A lidar stands on its own post above a robot's console. This cover hides the post and joins the console to the lidar.

Datum: the lidar's axis at the console's flat top.

- The flat top is 236 wide and 168 long.
- The lidar is 108 across, and its underside lies 74 up. The cover must lift off over it.
- The lidar's round plate, 100 across and 4 thick, lies just under it. A foam strip 7 thick is stuck round its edge and must be squeezed to about 5.
- Four 4.2 mm tapping screws come up through the console, on a 160 × 52 rectangle.
- The cover carries no load. It is seen from all sides and gets splashed.
- Yearly need: 200.

The opening settles itself: 110 mm lets the 108 lidar through and leaves 5 mm round the 100 plate, which squeezes the foam as asked.

From there an oval cone widens from 126 × 122 at the top to 204 × 152 at the console. It ends in a 6 mm flare and a low upright rim, still inside the flat top. The cone's slope lets an injection mould open straight up and down, without slides.

It is ABS with a wall of about 3 mm, which grows to 4 at the top of the sides. Over a straight inner cone the flare would make the foot up to 4.9 mm thick, which can leave a sink mark where it shows. So the foot's inner edge has a chamfer all round, 3 mm wide and 6 mm high, which brings it down to 3.4 at most. The screws come from below, so nothing shows outside. Each enters a slim boss, 7.5 mm across at its foot and 8 at the wall, with a 3.4 mm pilot hole, and a thin rib ties the boss to the wall. Bosses and holes have draft of their own.

CAD program (CadQuery, mm):

```python
"""Pedestal. Its foot is at z = 0, which lies 0.1 above the console's flat top."""

import math
import cadquery as cq

SIDES = (1, -1)
THIN, DRAFT = 3, 0.7  # of moulded pieces
CONSOLE = ((1080, 238, -226, 34, 110, 120), (1110, 236, -224, 32, 110, 120), (1128, 234, -222, 30, 110, 120),
           (1134, 215, -216, 12, 105, 110), (1143, 165, -208, -14, 90, 94), (1148, 118, -200, -32, 78, 80))
LIDAR_D = 108
LIDAR_Z = (1222, 1285)
PEDESTAL_SCREWS = (160, 52)
PEDESTAL_Z, PEDESTAL_FLARE = CONSOLE[-1][0] + 0.1, 6
LIDAR_WAY = LIDAR_D + 2


def corners(w, h):
    return [(s * w / 2, t * h / 2) for s in SIDES for t in SIDES]


def elliptic_loft(sections):
    """A solid through ellipses (z, half width, half length)."""
    wires = [cq.Workplane("XY", origin=(0, 0, z)).ellipse(a, b).val() for z, a, b in sections]
    return cq.Workplane(obj=cq.Solid.makeLoft(wires))


def tapered(section, height):
    """A solid from a wire, raised to the height, down to z = 0; it narrows toward its foot."""
    foot = section.offset2D(-height * math.tan(math.radians(DRAFT)), "intersection")[0]
    return cq.Solid.makeLoft([section.moved(cq.Location((0, 0, height))), foot])


PEDESTAL = ((0, 102, 76), (LIDAR_Z[0] - PEDESTAL_Z, 63, 61))  # sections: z, half width, half length
FOOT_CHAMFER = (3, 6)  # width, height; it keeps the foot from sinking under the flare


def pedestal_cone(inset):
    return elliptic_loft([(z - inset * k, a - inset, b - inset) for k, (z, a, b) in enumerate(PEDESTAL)])


def pedestal_blend():
    """Runs the cone out into the console's top, and ends in a low upright rim."""
    (_, a0, b0), (high, a1, b1), rim = *PEDESTAL, 1.5
    rows = [(rim + 12 * k * k, PEDESTAL_FLARE * (1 - k) ** 2 - 0.3 * k) for k in (0, 0.35, 0.7, 1)]

    def section(z, out):
        return z, a0 + (a1 - a0) * z / high + out, b0 + (b1 - b0) * z / high + out

    upright = elliptic_loft([section(0, PEDESTAL_FLARE - 0.2), section(*rows[0])])
    return upright.union(elliptic_loft([section(*row) for row in rows]))


def foot_relief():
    """Cuts the chamfer round the foot's inner edge; it runs on into the room, so that its face crosses the inner cone's."""
    (_, a0, b0), (high, a1, b1), (wide, rise) = *PEDESTAL, FOOT_CHAMFER

    def section(z, out):
        k = z / (high - THIN)
        return z, a0 - THIN + (a1 - a0) * k + out, b0 - THIN + (b1 - b0) * k + out

    return elliptic_loft([section(0, wide), section(2 * rise, -wide)])


inner = pedestal_cone(THIN)
boss = tapered(cq.Workplane("XY").circle(8.6 / 2).val(), 45)
rib_outline = cq.Workplane("XY").center(12, 0).rect(24, 2.8).val()
rib = tapered(rib_outline.fillet2D(0.5, rib_outline.Vertices()), 45)

room = inner.union(foot_relief())
for x, y in corners(*PEDESTAL_SCREWS):  # a rib ties each boss to the wall
    angle = math.degrees(math.atan2(2 * y, x))
    pilot = cq.Workplane("XY", origin=(x, y, 0)).circle(3.4 / 2).extrude(45, taper=0.5)
    room = (
        room.cut(cq.Workplane(obj=boss.moved(cq.Location((x, y, 0)))))
        .cut(cq.Workplane(obj=rib.moved(cq.Location((x, y, 0), (0, 0, 1), angle))))
        .union(pilot.intersect(inner))
    )

result = (
    pedestal_cone(0)
    .union(pedestal_blend())
    .cut(room)
    .cut(cq.Workplane("XY").circle(LIDAR_WAY / 2).extrude(800, both=True))
)
```
